On the side of a robot's forearm, a hand hole of 52 × 190 mm gives access to cable plugs, and it needs a lid. The hole lies in the middle of a milled flat on a round iron casting; the flat is 66.8 mm wide and longer than the lid could need. Around the hole, four M5 threads, right through a wall 10 mm thick, stand 25 mm either side of its long centre line and 102 mm either way from its middle. A 1 mm NBR gasket goes between. The lid carries no load except a knock or a fitter's hand, but it turns with the arm through weld spatter and oil mist. It is opened for repairs only. Quantity: 1,000 a year.

A flat plate does this job, with its gasket bedded in sealant. I cut it by laser from 3 mm mild steel, S235, tumble the edges and paint it.

The flat limits the width, so the lid is 66 mm wide. That covers the gasket by 7 mm along each side of the hole. It is 220 long, with 15 mm beyond the hole at each end, where the screws sit. Their holes are 5.5 mm, with their middles 8 mm from the edges. The corners have a radius of 8, about concentric with the screws.

Along the sides there is no room for more screws, so the plate itself would have to press the gasket over 204 mm, and it can't. Only 0.1 MPa on the two 7 mm strips makes 1.4 N/mm, which would bow it by 5 × 1.4 × 204⁴ / (384 × 210,000 × 149) = 1 mm, while the gasket gives about 0.2 mm at the screws. Thin sheet would bow more still. On a dry gasket the lid keeps out spatter, but mist can get in at the middle of its long sides. So the gasket is bedded on both faces in oil-resistant silicone sealant, with a 2 mm bead along each long side, and the screws are only lightly tightened until it has cured. The sealant is a neutral-curing one, as the vapour of the acid kind corrodes plugs. After a repair, the fitter scrapes lid and flat clean and beds a new gasket in the same way. The lid isn't meant to hold pressure.

The model, in build123d:

```python
"""Plug cover."""

from build123d import *

CLEAR = {3: 3.4, 4: 4.5, 5: 5.5, 6: 6.6, 8: 9, 10: 11, 12: 13.5, 16: 17.5, 20: 22}
PANEL_THICK = 3.04
PLUG_COVER = (66, 220, 8)  # its gasket is bedded in sealant, as the plate can't press it midway between the end screws
PLUG_COVER_SCREWS = [(a, b) for a in (-25, 25) for b in (-102, 102)]


def pierce(points, d):
    with Locations(*points):
        Circle(d / 2, mode=Mode.SUBTRACT)


size = PLUG_COVER
thick = PANEL_THICK
holes = [(PLUG_COVER_SCREWS, CLEAR[5])]
window = None

with BuildPart() as piece:
    with BuildSketch():
        RectangleRounded(*size)
        if window:
            RectangleRounded(*window, mode=Mode.SUBTRACT)
        for points, d in holes:
            pierce(points, d)
    extrude(amount=thick)

result = piece.part
```
